A robot column on a pedestal has to be bolted to a machine's deck. This is the foot between pedestal and deck. Heights are from the deck, angles from the x axis.

- Deck: six M8 threads on a 197 mm circle, the first at 30°, and two 6 mm locating holes at (0, −80) and (0, 80).
- Pedestal: 176 mm outside, standing at height 16, with a spigot of 155.8 mm that reaches down to 13. It has six M5 threads on a 166 mm circle, the first at 0°.
- The M8 screws are tightened from above with the pedestal in place.
- Cables need an opening of at least 100 mm in the middle.
- It must stay inside a 240 mm circle.
- A push of 165 N can act on the column 1,027 mm above the deck.
- It is wiped daily; 60 are made a year.

The push gives 165 × 1.027 = 170 N·m. On six screws the most loaded M8 sees 4 × 170 / (6 × 0.197) = 575 N, so 5 mm of aluminium under its head is enough.

The part is a turned ring of 6061, 216 mm outside, 140 mm inside and 16 mm high. A recess of 156 mm takes the pedestal's spigot. The outside slopes down from the pedestal to a 7 mm edge, which is easy to wipe. Six notches, 18 mm wide, are milled in from the outside as seats for the M8 heads, clear of the pedestal.

The M5 screws come from below. Their heads lie in counterbores 6 mm deep, so the ring stands flat on the deck.

Two pins find the deck's holes. One is round; the other is a diamond pin on an 8 mm shank, so that a small error in the 160 mm between them doesn't jam the column.

The part in FreeCAD (millimetres):

```python
"""Pedestal flange."""

import math
import FreeCAD as App
import Part
from FreeCAD import Vector

COLUMN_R = 88
FLANGE_D = 216
FLANGE_H = 16
FLANGE_PCD = 197
FLANGE_SEAT = 5
PEDESTAL_PCD = 166
PEDESTAL_DOWELS = [(0, -80), (0, 80)]
CLEAR = {2: 2.4, 2.5: 2.9, 3: 3.4, 4: 4.5, 5: 5.5, 6: 6.6, 8: 9, 12: 13}
DIAMOND_SHANK = {4: 5, 6: 8}
DIAMOND_SEAT = 6
UP = Vector(0, 0, 1)


def polar(r, angle, x=0, y=0):
    return (x + r * math.cos(math.radians(angle)), y + r * math.sin(math.radians(angle)))


def circle_of(count, pcd, start=0, x=0, y=0):
    return [polar(pcd / 2, start + 360 * k / count, x, y) for k in range(count)]


def at(points, z):
    return [Vector(x, y, z) for x, y in points]


def turned(profile):
    """A body of revolution about z from corners (r, z)."""
    points = [Vector(r, 0, z) for r, z in profile]
    face = Part.Face(Part.makePolygon(points + points[:1]))
    return face.revolve(Vector(0, 0, 0), UP, 360)


def slot(start, end, width, low, high):
    """A slot along x, round at its start and square at its end."""
    r = width / 2
    a, b = Vector(start, r, low), Vector(start, -r, low)
    c, d = Vector(end, -r, low), Vector(end, r, low)
    wire = Part.Wire([
        Part.Arc(a, Vector(start - r, 0, low), b).toShape(),
        Part.makeLine(b, c),
        Part.makeLine(c, d),
        Part.makeLine(d, a),
    ])
    return Part.Face(wire).extrude(Vector(0, 0, high - low))


def hole(part, spots, d, depth, kind="plain"):
    """Holes upwards from their mouths. plain: flat-ended or through; pin: H7 with a drilled run-out."""
    r = d / 2
    if kind == "pin":
        cutter = turned([(0, 0), (r, 0), (r, depth), (r - 0.1, depth), (r - 0.1, depth + 1),
                         (0, depth + 1 + 0.6 * (r - 0.1))])
    else:
        cutter = Part.makeCylinder(r, depth)
    for spot in spots:
        part = part.cut(cutter.translated(spot))
    return part


FLANGE_PROFILE = [(70, 0), (FLANGE_D / 2 - 0.5, 0), (FLANGE_D / 2, 0.5), (FLANGE_D / 2, 7), (FLANGE_D / 2 - 6, 12), (COLUMN_R + 2, FLANGE_H),
                  (78.5, FLANGE_H), (78, FLANGE_H - 0.5), (78, FLANGE_H - 3.5), (70, FLANGE_H - 3.5)]


def make_pedestal_flange():
    part = turned(FLANGE_PROFILE)
    seat = slot(FLANGE_PCD / 2 + 0.5, FLANGE_D, 18, FLANGE_SEAT, FLANGE_H)
    for angle in range(30, 360, 60):
        part = part.cut(seat.rotated(Vector(0, 0, 0), UP, angle))
    part = hole(part, at(circle_of(6, FLANGE_PCD, 30), 0), CLEAR[8], FLANGE_SEAT)
    part = hole(part, at(circle_of(6, PEDESTAL_PCD), 0), CLEAR[5], FLANGE_H)
    part = hole(part, at(circle_of(6, PEDESTAL_PCD), 0), 10, 6)
    part = hole(part, at(PEDESTAL_DOWELS[:1], 0), 6, 7, "pin")
    part = hole(part, at(PEDESTAL_DOWELS[1:], 0), DIAMOND_SHANK[6], DIAMOND_SEAT, "pin")
    return part


result = make_pedestal_flange()
Part.show(result)
```
